Hold a small lens module in the nose of a toy quadcopter's camera so that a finger can tilt it by 35 degrees and it stays where it is put, in spite of the rotors' vibration. The datum is the tilt axis. The case is round about it with a 5.15 mm inner radius, and its cheeks stand 15.4 mm apart; they have bearing holes of 3.2 mm, ending 9.7 mm from the middle, with a recess for a 3 x 1 mm O-ring on each side, 4.7 mm across and ending 8.7 mm from the middle. The mouth passes a snout up to 8.6 mm across. The module is a cylinder 5.5 mm across and 4.8 mm long on a base 6 mm square and 2 mm thick, and a flex 5 mm wide leaves its back. 100,000 a year.

Friction has to hold the tilt, so the barrel gets two 3 mm trunnions, 1.8 mm long, each carrying an O-ring that the case squeezes. There is no spring or detent to add.

The body is a drum of 4.95 mm radius and 15 mm width, which leaves 0.2 mm to the case all round and closes the mouth but for a small gap under the drum when level, where the flex's window shows. A snout 8.5 mm across reaches 8 mm forward; it is what the finger pushes, and it meets the stops.

The module slides in from behind into a 5.6 mm bore and is glued against a 1 mm front wall, whose 2.4 mm opening flares to 3 mm so as not to cut the view. The drum is cut off 1.6 mm behind the axis and hollow, with a window for the flex to bend through. I mould it in ABS, parted at the trunnions' axis, with the drum's ends slightly crowned for draft.

The part in CadQuery (millimetres):

```python
"""Lens barrel. The lens looks along +z; the barrel tilts about x."""

import math
import cadquery as cq

WALL = 1.0
CASE_WALL = 1.2
DRAFT, GRIP, GLUE_GAP = 1, 2.5, 0.1  # GRIP: the length without draft in a seat
CAMERA_HALF = 6.4
BARREL_W = 15
BARREL_BACK = 1.6
BARREL_PLAY = 0.25
BARREL_R = CAMERA_HALF - CASE_WALL - BARREL_PLAY
TRUNNION_D = 3
TRUNNION_L = 1.8
LENS_RING_D = 8.6
LENS_REACH = 8
LENS_APERTURE = 3
LENS_D = 5.5
FLEX_WINDOW_W = 8


def post(d, z0, z1, draft=DRAFT):
    """A round boss or hole from z0, where it is d across, widening by its draft toward z1."""
    far = d + 2 * abs(z1 - z0) * math.tan(math.radians(draft))
    cone = cq.Solid.makeCone(
        d / 2, far / 2, abs(z1 - z0), pnt=cq.Vector(0, 0, z0), dir=cq.Vector(0, 0, z1 - z0)
    )
    return cq.Workplane(obj=cone)


def seat(d, floor, mouth):
    """A bore that is straight near its floor, and has draft from there to its mouth."""
    knee = floor + math.copysign(GRIP, mouth - floor)
    straight = cq.Workplane("XY", origin=(0, 0, floor)).circle(d / 2).extrude(knee - floor)
    return straight.union(post(d, knee, mouth, 0.6))


def slab(x0, x1, y0, y1, z0, z1, draft):
    """A rib, tab or pocket of that plan at z0, widening by its draft toward z1."""
    grow = 2 * abs(z1 - z0) * math.tan(math.radians(draft))
    return (
        cq.Workplane("XY", origin=((x0 + x1) / 2, (y0 + y1) / 2, z0))
        .rect(abs(x1 - x0), abs(y1 - y0))
        .workplane(offset=z1 - z0)
        .rect(abs(x1 - x0) + grow, abs(y1 - y0) + grow)
        .loft(ruled=True)
    )


hollow_r = BARREL_R - CASE_WALL
hollow = (
    cq.Workplane("YZ")
    .moveTo(-hollow_r, 0)
    .threePointArc((0, hollow_r), (hollow_r, 0))
    .lineTo(hollow_r, -BARREL_R)
    .lineTo(-hollow_r, -BARREL_R)
    .close()
    .extrude(BARREL_W, both=True)
    .intersect(slab(CASE_WALL - BARREL_W / 2, BARREL_W / 2 - CASE_WALL, -BARREL_W, BARREL_W, -BARREL_BACK, BARREL_R, -1.5))
)

# the drum's ends are crowned, for draft
side = [
    (BARREL_W / 2 + TRUNNION_L, 0),
    (BARREL_W / 2 + TRUNNION_L, TRUNNION_D / 2),
    (BARREL_W / 2, TRUNNION_D / 2),
    (BARREL_W / 2 - 0.15, BARREL_R),
]
half = (
    cq.Sketch()
    .polygon([*side, *[(-x, y) for x, y in side[::-1]], side[0]])
    .vertices(">Y")
    .fillet(0.6)
    .reset()
)
below = (
    cq.Workplane("XY", origin=(0, 0, -BARREL_BACK))
    .rect(2 * BARREL_W, 2 * BARREL_W)
    .extrude(-BARREL_W)
)

barrel = (
    cq.Workplane("XY")
    .placeSketch(half)
    .revolve(360, (0, 0, 0), (1, 0, 0))
    .union(post(LENS_RING_D - 0.1, LENS_REACH, 2, 0.6))
    .faces(">Z")
    .edges()
    .fillet(0.8)
    .cut(below)
    .cut(hollow)
    .cut(seat(LENS_D + GLUE_GAP, LENS_REACH - WALL, 0))
    .faces(">Z")
    .workplane(origin=(0, 0, LENS_REACH))
    .cskHole(LENS_APERTURE - 0.6, LENS_APERTURE, 90, 2 * WALL)
    .cut(slab(-FLEX_WINDOW_W / 2, FLEX_WINDOW_W / 2, -BARREL_R - 1, 0, 1.8, -BARREL_BACK - 1, DRAFT))
)

result = barrel
```
